Two people must be able to carry a 128 kg outdoor breaker, one at each end of its box. Each end gets one folding carrying handle.

- The handle turns in two clips on the flat end wall. Each clip is 30 mm wide, and their centres lie 80 mm to either side of the middle.
- The turning axis is level, 4 mm in front of the wall.
- Load: 128 x 9.81 / 2 = 628 N on each handle.
- Swung out, it must take a gloved hand, 90 mm wide, with 40 mm between grip and wall.
- Folded, it hangs flat against the wall. A housing begins 49 mm below the axis and must not be touched.
- It must not slip out of the clips sideways.
- It stays outdoors for life, in salty air.
- 3,000 are needed a year.

One piece of 7 mm stainless 304 wire makes grip, legs and pivots. All its bends lie in one plane, so a wire bender forms it without welding, and there is no coating to chip in salty air.

The legs stand 100 mm apart between centres, which leaves 93 mm for the hand. The grip lies 44 mm from the axis. Swung out, that gives 4 + 44 - 3.5 = 44.5 mm to the wall; folded, the wire ends 47.5 mm below the axis, 1.5 mm above the housing.

Nothing in the bail itself holds it level. Without stops, a lifting hand pulls it upright against the wall, whose top edge lies 19 mm above the axis: that leaves 44 - 3.5 - 19 = 21.5 mm under the grip, 18.5 mm too little, and the load crushes the fingers against the edge. The end wall has none yet, so before the bail is made, the wall's designer must add one over each leg: a welded stainless block 20 mm wide, next to the clip's inner edge, 14 mm high, reaching 24 mm out from the wall, with its underside 4 mm above the axis. The bail is drawn to suit: its pivots rise only 3.5 mm above the axis, so it swings out freely until its legs meet the blocks. Between the blocks, 2 x (65 - 20) = 90 mm stay free, just the width of the gloved hand. Each block must bear 314 N x 44 / 20 = 691 N upward at its outer edge. Each leg bends there with 314 N x (44 - 20) mm = 7.5 N m, less than the grip is reckoned for below.

With the load spread over 80 mm of the grip, and the clips counted only as plain supports at their inner edges, its middle carries 314 N x (65 - 20) mm = 14.1 N m, or 420 MPa. Drawn wire is hardened enough for that. In 6 mm wire it would be 670 MPa.

The ends run 5 mm past the clips. If the bail slides sideways, a corner meets its clip after 4.5 mm, before the far end can leave the other.

The model, in OpenSCAD:

```openscad
// Bail.

$fn = 96;

BAIL_WIRE = 7;
BAIL_W = 100;
BAIL_DROP = 44;
BAIL_ENDS = 200;
BAIL_BEND = 10.5;

BEND_STEPS = $fn / 4;

// Stations along the wire's centreline: [y, z, heading]
function bend(y, z, start, turn) = [
    for (i = [0 : BEND_STEPS])
        let (t = start + turn * 90 * i / BEND_STEPS)
        [y + BAIL_BEND * cos(t), z + BAIL_BEND * sin(t), t + turn * 90]
];

BAIL_PATH = concat(
    [[BAIL_ENDS / 2, 0, 180]],
    bend(BAIL_W / 2 + BAIL_BEND, -BAIL_BEND, 90, 1),
    bend(BAIL_W / 2 - BAIL_BEND, -BAIL_DROP + BAIL_BEND, 0, -1),
    bend(-BAIL_W / 2 + BAIL_BEND, -BAIL_DROP + BAIL_BEND, -90, -1),
    bend(-BAIL_W / 2 - BAIL_BEND, -BAIL_BEND, 0, 1),
    [[-BAIL_ENDS / 2, 0, 180]]
);

// Round wire swept along a path in the YZ plane
module wire(path, d) {
    n = $fn;
    last = len(path) - 1;
    points = [
        for (p = path, j = [0 : n - 1])
            let (u = 360 * j / n, s = d / 2 * sin(u))
            [d / 2 * cos(u), p[0] - s * sin(p[2]), p[1] + s * cos(p[2])]
    ];
    sides = [
        for (i = [0 : last - 1], j = [0 : n - 1])
            let (k = (j + 1) % n)
            [i * n + j, i * n + k, (i + 1) * n + k, (i + 1) * n + j]
    ];
    ends = [
        [for (j = [0 : n - 1]) n - 1 - j],
        [for (j = [0 : n - 1]) last * n + j]
    ];
    polyhedron(points = points, faces = concat(sides, ends), convexity = 6);
}

wire(BAIL_PATH, BAIL_WIRE);
```
